Job: the piston of a miniature double-acting cylinder, 1,500 a year.

The steel barrel is bored 10 H8. Between its end faces the chamber is 22.5 mm long, and the stroke must be 14.5 mm. The piston is itself the stop at both ends. The upper face has a 3.5 mm oil passage in its middle, the lower a 6 mm recess round the rod.

The rod is 3.96 mm across. It ends in a shoulder and an M3 stud, 4.3 mm long, whose first 1.3 mm is a relief without thread. The seal is an O-ring, 8 × 1 mm.

Hydraulic oil at 20 bar acts on either side in turn: 157 N pushing, 132 N pulling. No oil may pass through the piston.

Chamber less stroke leaves 8 mm for the length. Brass C360 slides well in a steel bore and turns quickly, so body, groove and thread come from one set-up, and the piston is then faced to length.

The body is 9.94 mm across, 0.06 under the bore. The seal's groove sits at mid-length, 1.3 mm wide, with an 8.4 mm floor. That leaves 0.8 mm for a 1 mm cord, a squeeze of about 20 %.

The M3 thread is 5.2 mm deep, so the 4.3 mm stud never touches its end and the rod seats on its shoulder. Three millimetres engage, ample for 132 N. The drilling stops 1.2 mm short of the upper face: a blind hole needs no seal on the thread. Chamfers of 0.4 mm lead the piston into the bore.

The part in FreeCAD (millimetres):

```python
"""Piston."""

from math import radians, tan
import FreeCAD as App
import Part
from FreeCAD import Vector

SEAL_GROOVE_W = 1.3
SEAL_GROOVE_DEPTH = 0.8
BORE_D = 10
PISTON_L = 8
SLIDE_PLAY = 0.06
ROD_THREAD_L = 4.3


def half_section(points):
    """The face of a turned piece, from (radius, z) corners."""
    corners = [Vector(r, 0, z) for r, z in points]
    return Part.Face(Part.makePolygon(corners + corners[:1]))


PISTON_R, PISTON_CHAMFER = (BORE_D - SLIDE_PLAY) / 2, 0.4
PISTON_THREAD, PISTON_DRILL = ROD_THREAD_L + 0.9, PISTON_L - 1.2

groove_r = BORE_D / 2 - SEAL_GROOVE_DEPTH
groove_bottom = (PISTON_L - SEAL_GROOVE_W) / 2
groove_top = (PISTON_L + SEAL_GROOVE_W) / 2
thread_r, drill_r = 3 / 2, 2.5 / 2
cone = drill_r * tan(radians(20))  # the drill's 140 degree tip

section = half_section([
    (thread_r, 0),
    (PISTON_R - PISTON_CHAMFER, 0),
    (PISTON_R, PISTON_CHAMFER),
    (PISTON_R, groove_bottom),
    (groove_r, groove_bottom),
    (groove_r, groove_top),
    (PISTON_R, groove_top),
    (PISTON_R, PISTON_L - PISTON_CHAMFER),
    (PISTON_R - PISTON_CHAMFER, PISTON_L),
    (0, PISTON_L),
    # M3, blind so that no oil passes
    (0, PISTON_DRILL),
    (drill_r, PISTON_DRILL - cone),
    (drill_r, PISTON_THREAD),
    (thread_r, PISTON_THREAD),
])

result = section.revolve(Vector(0, 0, 0), Vector(0, 0, 1), 360)
Part.show(result)
```
